A stepper that drives along a rack needs a hinged mount to hold its pinion in mesh. Take the motor axis as datum, x toward the rack. The motor has a 38.1 mm pilot and four M4 screws on a 47.14 mm square, and its body is 60 mm square. Two 6 mm shoulder screws stand at x 5, y ±43. The rack's pitch line is at x 12.75. A fixed lug, 46 mm high, faces the mount at x 51, y 43. A 10 mm spring on an M5 screw into that lug, 23 mm up, pulls the mount toward it with 72 N. The teeth part with up to 128 N. The mount must yield 1.5° and allow 1° of adjustment inward. We build 120 a year.

With the hinge at y −43 and the spring at y 43, the spring has twice the pinion's lever. Its 72 N become 144 N at the teeth, more than the 128 N that part them.

One piece of 5 mm mild steel does the job, laser cut and bent. The flat part is 60 x 108 mm, with a reamed 6.05 mm hole for the pivot. At the other screw there is a slot, long enough for 1.5° outward and 1° inward. Four M4 threads and a 38.4 mm opening take the motor.

A 20 mm wide tab is bent up beside the motor, 46 mm high like the lug. The spring's screw passes through its 7.4 mm hole. Above that, at 37 mm, is an M5 thread for a screw that bears on the lug and sets the tooth depth. The spring then loads this screw, and not the motor's bearings.

The model, in CadQuery:

```python
"""Swing plate."""

import math
import cadquery as cq

MOTOR_BOLTS = 47.14
MOTOR_PILOT = 38.1
SWING_T, SWING_W, SWING_L, SWING_PIVOT, SWING_TAB = 5, 60, 108, (5, 43), 20
SWING_ANGLE, SWING_SETTING = 1.5, 1  # how far it yields, and how far the mesh screw can let it in
SPRING_Z = 23
TAB_X = 37
TAB_H = 46
TAB_HOLE = 7.4
MESH_SCREW_Z = 37
SWING_BEND = SWING_T  # inner bend radius
SHOULDER_D = 6

x, y = SWING_PIVOT
out, back = (2 * y * math.radians(angle) for angle in (SWING_ANGLE, SWING_SETTING))

# Bent sheet along the back edge, with the upright tab
tab = (
    cq.Workplane("XZ", origin=(0, SWING_L / 2, 0))
    .moveTo(-SWING_W / 2, 0)
    .lineTo(TAB_X - SWING_BEND, 0)
    .tangentArcPoint((TAB_X + SWING_T, SWING_T + SWING_BEND), relative=False)
    .lineTo(TAB_X + SWING_T, TAB_H)
    .lineTo(TAB_X, TAB_H)
    .lineTo(TAB_X, SWING_T + SWING_BEND)
    .tangentArcPoint((TAB_X - SWING_BEND, SWING_T), relative=False)
    .lineTo(-SWING_W / 2, SWING_T)
    .close()
    .extrude(SWING_TAB)
)

plate = (
    cq.Workplane("XY")
    .rect(SWING_W, SWING_L)
    .extrude(SWING_T)
    .edges("|Z").edges("<Y")
    .chamfer(6)
    .union(tab)
)

pilot = cq.Workplane("XY").circle(MOTOR_PILOT / 2 + 0.15).extrude(SWING_T)  # NEMA 23 pilot
slot = (
    cq.Workplane("XY")
    .center(x + (out - back) / 2, y)
    .slot2D(out + back + SHOULDER_D + 0.4, SHOULDER_D + 0.4)
    .extrude(SWING_T)
)
motor_holes = cq.Workplane("XY").rarray(MOTOR_BOLTS, MOTOR_BOLTS, 2, 2).circle(4 / 2).extrude(SWING_T)
pivot_hole = cq.Workplane("XY").center(x, -y).circle((SHOULDER_D + 0.05) / 2).extrude(SWING_T)

tab_face = cq.Workplane("YZ", origin=(TAB_X, 0, 0))
spring_hole = tab_face.center(y, SPRING_Z).circle(TAB_HOLE / 2).extrude(SWING_T)
mesh_hole = tab_face.center(y, MESH_SCREW_Z).circle(5 / 2).extrude(SWING_T)

result = (
    plate
    .cut(pilot)
    .cut(slot)
    .cut(motor_holes)
    .cut(pivot_hole)
    .cut(spring_hole)
    .cut(mesh_hole)
)
```
